In a wafer bonder, a 2.5 kg chuck is set down on a hot plate over two locating pins. A support round the hot plate holds these pins. Places are x, y in mm from the chamber's axis, or radius and angle.

- It rests on three posts, 35 mm above the floor, with M4 threads at radius 96, 90/230/310°.
- The pins have M5 threads and stand at (±89.5, −30).
- These must pass freely: chuck legs, 7 mm hexagons, at (±60, 72) and (±46, −82); clamp posts with 8 mm heads at (±89.5, 1); three levers with 6 mm balls at radius 94, 30/150/270°, which rock 5 mm outward; the heater's 3 mm cold end, which brings its current, at (−61.5, −52); its 3 mm thermocouple at radius 81.5, 60°; the hot plate's earth lead at radius 76.3, 208°.
- The hot plate is 150 mm across and reaches 550 °C. A liner of 240 mm bore surrounds everything.
- The chuck's underside lies 48 mm above the floor. Three hooks under it, at 30/150/270°, reach down to 38.9 mm and slide between radius 97 and 107.
- It works in vacuum. 25 a year.

Hardly any load acts here, because the chuck's weight rests on the hot plate. What matters is where the pins stand, and that everything else gets past. A flat ring does this, 3 mm thick, 160 mm inside and 216 mm outside. It stays 5 mm away from the hot plate, which grows by only 75 × 17 × 10⁻⁶ × 530 = 0.7 mm, and 12 mm from the liner. The earth lead drops through the gap at the hot plate, with its middle 3.7 mm from the ring. The ring's top lies at 35 + 3 = 38 mm, only 0.9 mm under the chuck's hooks, so the ring must be no thicker and lie flat within 0.5 mm.

The legs hang in 14 mm holes with about 3 mm round their corners, and the clamp posts' heads have 2 mm in 12 mm holes. Slots 9 mm wide give the levers' balls 1.5 mm on each side and are lengthened by 5 mm for their stroke. The holes for the cold end and the thermocouple break through the inner edge and become notches.

With so many openings in one flat part, I cut it by laser from 304 sheet. Only the two pin holes are drilled afterwards in a jig, to 5.1 mm, since they set the chuck's position. Bare, passivated steel suits vacuum and heat.

CAD program (FreeCAD, mm):

```python
"""Stage ring; z = 0 is its underside, 35 mm above the floor."""

from math import cos, radians, sin
import FreeCAD as App
import Part
from FreeCAD import Vector

UP = Vector(0, 0, 1)
SIDES = (-1, 1)


def polar(radius, *angles):
    return [(radius * cos(radians(a)), radius * sin(radians(a))) for a in angles]


def both_sides(points):
    return [(side * x, y) for side in SIDES for x, y in points]


CLEAR = {2: 2.4, 2.5: 2.9, 3: 3.4, 4: 4.5, 5: 5.5, 6: 6.6, 8: 9}
PLATEN_D = 150
ELEMENT_START = 9
ELEMENT_PITCH = 10
ELEMENT_HALF_TURNS = 11
COLD_END, SHEATH_BEND = (-ELEMENT_START - (ELEMENT_HALF_TURNS - 0.5) * ELEMENT_PITCH / 2, -52), 6
PROBE_ANGLE = 60
PROBE_OUT = PLATEN_D / 2 + SHEATH_BEND + 0.5
RING_BORE = 160
RING_D = 216
RING_T = 3
RING_POSTS = polar(96, 90, 230, 310)
LOCATORS = both_sides([(89.5, -30)])
LOCATOR_HOLE = 5.1
FLAG_ANGLES = (30, 150, 270)
GLASS_CLAMPS = both_sides([(89.5, 1)])
CHUCK_LEGS = both_sides([(60, 72), (46, -82)])
PULLER_R = 94
LEVER_D = 6
PULLER_STROKE = 4


def disc(d, z0, z1, at=(0, 0)):
    return Part.makeCylinder(d / 2, z1 - z0, Vector(at[0], at[1], z0))


def bore(d, z0, z1, at):
    return [disc(d, z0, z1, point) for point in at]


def slot(width, x0, x1, z0, z1):
    r = width / 2
    outline = Part.Wire([
        Part.LineSegment(Vector(x0, -r, z0), Vector(x1, -r, z0)).toShape(),
        Part.Arc(Vector(x1, -r, z0), Vector(x1 + r, 0, z0), Vector(x1, r, z0)).toShape(),
        Part.LineSegment(Vector(x1, r, z0), Vector(x0, r, z0)).toShape(),
        Part.Arc(Vector(x0, r, z0), Vector(x0 - r, 0, z0), Vector(x0, -r, z0)).toShape(),
    ])
    return Part.Face(outline).extrude(UP * (z1 - z0))


def ring(inside, outside, z0, z1):
    return disc(outside, z0, z1).cut(disc(inside, z0, z1))


stage = ring(RING_BORE, RING_D, 0, RING_T)

cuts = bore(CLEAR[4], 0, RING_T, RING_POSTS)
cuts += bore(LOCATOR_HOLE, 0, RING_T, LOCATORS)
cuts += bore(12, 0, RING_T, GLASS_CLAMPS)
cuts += bore(14, 0, RING_T, CHUCK_LEGS)  # the chuck's legs hang free in these
cuts += bore(12, 0, RING_T, [COLD_END, *polar(PROBE_OUT, PROBE_ANGLE)])  # pass the cold end and the thermocouple

puller_slot = slot(LEVER_D + 3, PULLER_R, PULLER_R + PULLER_STROKE + 1, 0, RING_T)
for angle in FLAG_ANGLES:
    turn = App.Placement(Vector(0, 0, 0), App.Rotation(UP, angle))
    cuts.append(puller_slot.transformed(turn.toMatrix()))

result = stage.cut(cuts).removeSplitter()
Part.show(result)
```
